- Inner track on which the disc of a 24-tool magazine turns.
- It sits on the body's grey-iron hub: Ø156.00, with a shoulder at y = 124.5 mm, measured rearward from the pot mouths. The disc's back face turns at y = 111.
- Six rollers, Ø22 × 12, travel round it with the disc, between y = 111.6 and 123.6. Their inner sides touch a circle of Ø170.00. Play across them should be about 0.1 mm.
- Tools, disc and pots weigh about 150 kg, or 1,472 N, and the index drive pushes with an estimated 1,440 N more. Because of the play, one roller may carry all of it, 2,912 N.
- The disc moves in steps of 15°, each in 0.7 s, and often stands under load.
- Greased, with some coolant mist. It must never creep round on the hub.
- We build 400 magazines a year, with one track in each.

One roller may press with 2,912 N on 10.5 mm of track. For radii of 11 and 85 mm that gives a contact pressure of about 1,020 MPa, too much for a grey-iron hub to serve as the track itself. A separate ring of 100Cr6, turned, hardened to 60 HRC and ground, takes it.

The ring is shrunk on, so nothing interrupts the track. Its bore is 155.92 mm, 0.08 mm under the hub. The hoop stress is about 0.08 / 156 × 210,000 = 108 MPa. Warmed by 100 K, the ring opens by 0.19 mm and slips on with 0.1 mm to spare.

The hub spreads it, so I grind the outside to 169.84 mm. Fitted, it leaves about 0.09 mm of play between the rollers.

It is 12.5 mm long, from the hub's shoulder to 1 mm behind the disc. The wall is 7 mm. Chamfers of 1 mm lead it onto the hub and let the rollers slide over it when the disc is fitted.

The part in build123d (millimetres):

```python
"""Roller race. The hardened track of the disc's six rollers, shrunk onto the body's hub.
The ring's axis is z here: z is the magazine's y, measured rearward from the pot mouths."""

from build123d import *

DISC_BACK = 111
RACE_R = 85
RACE_FRONT = DISC_BACK + 1
RACE_BACK = 124.5
HUB_R = 78
RACE_D, RACE_BORE = 2 * RACE_R - 0.16, 2 * HUB_R - 0.08  # it goes on warm, and the hub spreads it to 0.09 of play between the rollers
BORE_LEAD = 1
RIGHT = (1, 0, 0)
UP = (0, 0, 1)
DOWN = (0, 0, -1)
HIGH = (Align.CENTER, Align.CENTER, Align.MAX)
CUT = Mode.SUBTRACT


def at(x, y, z, way=UP):
    """A place whose z axis points along way."""
    return Location(Plane((x, y, z), x_dir=UP if abs(way[0]) == 1 else RIGHT, z_dir=way))


def within(frames, places):
    frames, places = [p if isinstance(p, list) else [p] for p in (frames, places)]
    return [frame * place for frame in frames for place in places]


HERE = Pos(0, 0, 0)


def rounded(outline):
    """A polygon; a corner with a third number is rounded to that radius."""
    with BuildSketch(mode=Mode.PRIVATE) as section:
        Polygon(*[corner[:2] for corner in outline], align=None)
        for u, v, radius in (corner for corner in outline if len(corner) == 3):
            fillet(section.vertices().sort_by_distance((u, v, 0))[0], radius)
    return section.sketch


def turned(outline, axis=Axis.Z, mode=Mode.ADD):
    """Revolves an outline of (radius, height)."""
    revolve((Plane.XZ if axis == Axis.Z else Plane.XY) * rounded(outline), axis, mode=mode)


def stepped(start, *steps, bore=0, lead=0.5, mode=Mode.ADD):
    """Turns a shaft along z from start, by steps of (diameter, end), with chamfered ends."""
    outline, z = [], start
    for d, end in steps:
        outline += [(d / 2, z), (d / 2, end)]
        z = end
    first, last = outline[0][0], outline[-1][0]
    if lead:
        outline = [(first - lead, start), (first, start + lead), *outline[1:-1], (last, z - lead), (last - lead, z)]
    turned([(bore / 2, start), *outline, (bore / 2, z)], mode=mode)


def lead_in(places, d, size=0.5):
    with Locations(*within(HERE, places)):
        Cone(d / 2, d / 2 + size, size, align=HIGH, mode=CUT)


def mouths(start, end):
    """Both ends of a bore along z."""
    return [at(0, 0, start, DOWN), Pos(0, 0, end)]


with BuildPart() as race:
    stepped(RACE_FRONT, (RACE_D, RACE_BACK), bore=RACE_BORE, lead=1)
    lead_in(mouths(RACE_FRONT, RACE_BACK), RACE_BORE, BORE_LEAD)

result = race.part
```
